Each end of a drill boom turns on a 60 mm pin, and needs a hub that holds the bearings and ties the boom's walls together. Flanged bronze bushes press in from both ends: 75 mm outside, 60 mm long including a 4 mm flange of 83 mm diameter. The flanges' seats must be 200 mm apart. The boom's 12 mm side plates end flush with those seats, and its front and back plates are welded along the hub. Two lift cylinders can put 267 kN through the joint as it swings slowly under shock and grit. With one hub per end, 120 are needed yearly.

The hub must stay round for the bushes while four plates are welded to it. I make it a plain sleeve turned from S355, which welds readily to the boom.

The bore is 75 mm right through. One diameter for both bushes can be finished in line after welding, so the pin runs true. The two bushes share 267 kN over 2 × 60 × 60 mm, about 37 MPa.

Outside it is 110 mm, leaving a 17.5 mm wall. That stands 13.5 mm beyond the bush flange all round and gives the front and back plates a solid surface to weld to. The length is 200 mm, so each end face is the flange's seat and lies flush with the side plate. One-millimetre chamfers lead the bushes in.

The part in OpenSCAD (millimetres):

```openscad
// Boom boss.

$fn = 96;

PIN_XL = 60;
BUSHES = [  // ISO 4379: pin, outside, flange, length
    [40, 50, 58, 40],
    [60, 75, 83, 60],
    [100, 115, 135, 60],
    [130, 150, 170, 29],
    [160, 180, 200, 29]
];
BOOM_HALF = 100;
BOSS_D = 110;

outside = BOSS_D;
bore = BUSHES[search(PIN_XL, BUSHES)[0]][1];
length = 2 * BOOM_HALF;

// (radius, z) corners, to be revolved about z.
module sleeve_section(outside, bore, length, edge = 1) {
    r = outside / 2;
    s = bore / 2;
    polygon([
        [s + edge, 0],
        [r - edge, 0],
        [r, edge],
        [r, length - edge],
        [r - edge, length],
        [s + edge, length],
        [s, length - edge],
        [s, edge]
    ]);
}

module sleeve() {
    rotate_extrude()
        sleeve_section(outside, bore, length);
}

sleeve();
```
